Closing the underside of a small drone battery for good, this part carries the cell and takes the push when a USB plug is pressed in from above. It meets the rim of an ABS case, 26x51 mm with walls 0.9 mm thick; from that rim, z up and y from the contact end, the case has side recesses 6.5 mm long and 1.2 mm deep at y 13.3 and 42, each with a barb 2.6 mm wide and 0.55 mm proud whose catch face is at z 5.9. A charge board 23.4 mm wide lies with its underside at z 0.9 from y 1.1, its USB socket at y 3.1, and a 20 mm wide cell is taped down behind it. The toy is dropped and knocked by children, who must not be able to open the pack; 100,000 a year are needed.

ABS matches the case, so the rim can be welded ultrasonically after the clips have caught. The clips hold the parts in place for the weld, and the weld keeps children out. Flat on flat, the rim would melt unevenly and the weld couldn't be trusted, so the plate has an energy director, a small ridge that melts first. It is 0.25 mm high and 0.5 mm wide, and runs along the middle of the case's 0.9 mm rim, broken at the clips and corners. The tops of the clips' windows lie 0.4 mm above the barbs' catch faces; at only 0.15 mm, they would stop 0.1 mm short of catching while the ridge is still whole.

It's an injection-moulded plate, 1.1 mm thick, with four clips that lie in the case's recesses and finish flush with its sides. Each has a window 3 mm wide at the catch, with 0.15 mm of play above the barb before the weld and up to 0.4 mm after it. Riding over bends the clip 0.5 mm at 6.3 mm height: 3 × 1.15 × 0.5 / (2 × 6.3²) = 2.2 %, taken only once. The windows widen toward the plate, so steel from below can form them without side cores.

Two ribs 0.9 mm high cross under the charge board, on either side of the USB socket's centre line, and pass the plug's push into the plate. Two more along the sides help to locate the lid in the case.

CAD program (CadQuery, mm):

```python
"""Battery lid. Heights are counted from the top of the case, 9.1 above its rim, so the rim is at z = -9.1; y runs from the contact end."""

import math

import cadquery as cq

DRAFT = 1
SHUT_DRAFT = 3  # of the faces round an opening, where one half of the mould shuts on the other
LATCH_PLAY = 0.15  # between each barb's catch face and the top of the clip's window, while the weld ridge is whole
PACK_W, PACK_L, PACK_H = 26, 51, 10.2
PACK_CORNER = 1
PACK_WALL = 0.9
LID_T = 1.1
PACK_RIM = LID_T - PACK_H
HOOK_Y = (13.3, 42)
RECESS_L, RECESS_DEPTH = 6.5, 1.2
CLIP_TOP = -1.8
CLIP_CATCH = -3.2
CLIP_WINDOW = 3  # at the catch; the window widens toward the lid
CHARGER_Z = -8.2
CHARGER_Y = (1.1, 15.2)
CHARGER_W = 23.4
PACK_RIB_T = 1
PACK_RIB_Y = (1.8, 7.2)
WELD_W, WELD_H = 0.5, 0.25  # energy director, on the middle of the case's rim


def block(w, l, z0, z1, at=(0, 0), draft=DRAFT):
    """A box that is w x l at z0 and narrows toward z1, above it."""
    return cq.Workplane("XY", origin=(*at, z0)).rect(w, l).extrude(z1 - z0, taper=draft)


def prism(profile, width):
    """An (x, z) profile, extruded along y about its middle."""
    return cq.Workplane("XZ").polyline(profile).close().extrude(width / 2, both=True)


def plate():
    """The lid's plate, which narrows away from the rim."""
    inset = LID_T * math.tan(math.radians(3))
    rim = cq.Sketch().rect(PACK_W, PACK_L).vertices().fillet(PACK_CORNER)
    outside = cq.Sketch().rect(PACK_W - 2 * inset, PACK_L - 2 * inset).vertices().fillet(PACK_CORNER - inset)
    return (
        cq.Workplane("XY", origin=(0, PACK_L / 2, -PACK_H))
        .placeSketch(outside, rim.moved(cq.Location(cq.Vector(0, 0, LID_T))))
        .loft(ruled=True)
    )


def clip_window():
    height = CLIP_CATCH + LATCH_PLAY + WELD_H + PACK_H
    spread = 2 * height * math.tan(math.radians(SHUT_DRAFT))
    return (
        cq.Workplane("XY", origin=(0, 0, -PACK_H))
        .rect(2 * RECESS_DEPTH + spread, CLIP_WINDOW + spread)
        .workplane(offset=height)
        .rect(2 * RECESS_DEPTH, CLIP_WINDOW)
        .loft(ruled=True)
    )


def weld_ridge(length):
    """A straight run of the energy director, along y; it melts in the weld."""
    return prism([(-WELD_W / 2, PACK_RIM), (WELD_W / 2, PACK_RIM), (0, PACK_RIM + WELD_H)], length)


inner = 0.05 - RECESS_DEPTH
side = [(0, PACK_RIM), (-0.08, CLIP_TOP), (inner + 0.17, CLIP_TOP), (inner + 0.02, CLIP_TOP - 0.5), (inner - 0.04, PACK_RIM)]
clip = block(4, RECESS_L - 0.4, PACK_RIM, CLIP_TOP, draft=0.6).intersect(prism(side, RECESS_L))
# Where the weld ridge starts and stops along each side: it is broken at the corners and clips.
ends = [PACK_CORNER, *[y + s * (RECESS_L + PACK_WALL) / 2 for y in HOOK_Y for s in (-1, 1)], PACK_L - PACK_CORNER]

lid = plate()
# The four clips of the lid, on the case's side faces, +x pointing outward.
for s in (-1, 1):
    for y in HOOK_Y:
        turn, place = 90 - 90 * s, (s * PACK_W / 2, y, 0)
        lid = lid.union(clip.rotate((0, 0, 0), (0, 0, 1), turn).translate(place))
        lid = lid.cut(clip_window().rotate((0, 0, 0), (0, 0, 1), turn).translate(place))
for y in (CHARGER_Y[0] + 0.45, PACK_RIB_Y[1]):
    lid = lid.union(block(CHARGER_W, PACK_RIB_T, PACK_RIM, CHARGER_Z, at=(0, y)))  # under the board; they locate the lid too
for s in (-1, 1):
    lid = lid.union(
        block(PACK_RIB_T, 16, PACK_RIM, CHARGER_Z, at=(s * (PACK_W / 2 - PACK_WALL - PACK_RIB_T / 2 - 0.1), sum(HOOK_Y) / 2))
    )
    for start, end in zip(ends[::2], ends[1::2]):
        lid = lid.union(weld_ridge(end - start).translate((s * (PACK_W - PACK_WALL) / 2, (start + end) / 2, 0)))
    lid = lid.union(
        weld_ridge(PACK_W - 2 * PACK_CORNER)
        .rotate((0, 0, 0), (0, 0, 1), 90)
        .translate((0, (PACK_L + s * (PACK_L - PACK_WALL)) / 2, 0))
    )

result = lid
```
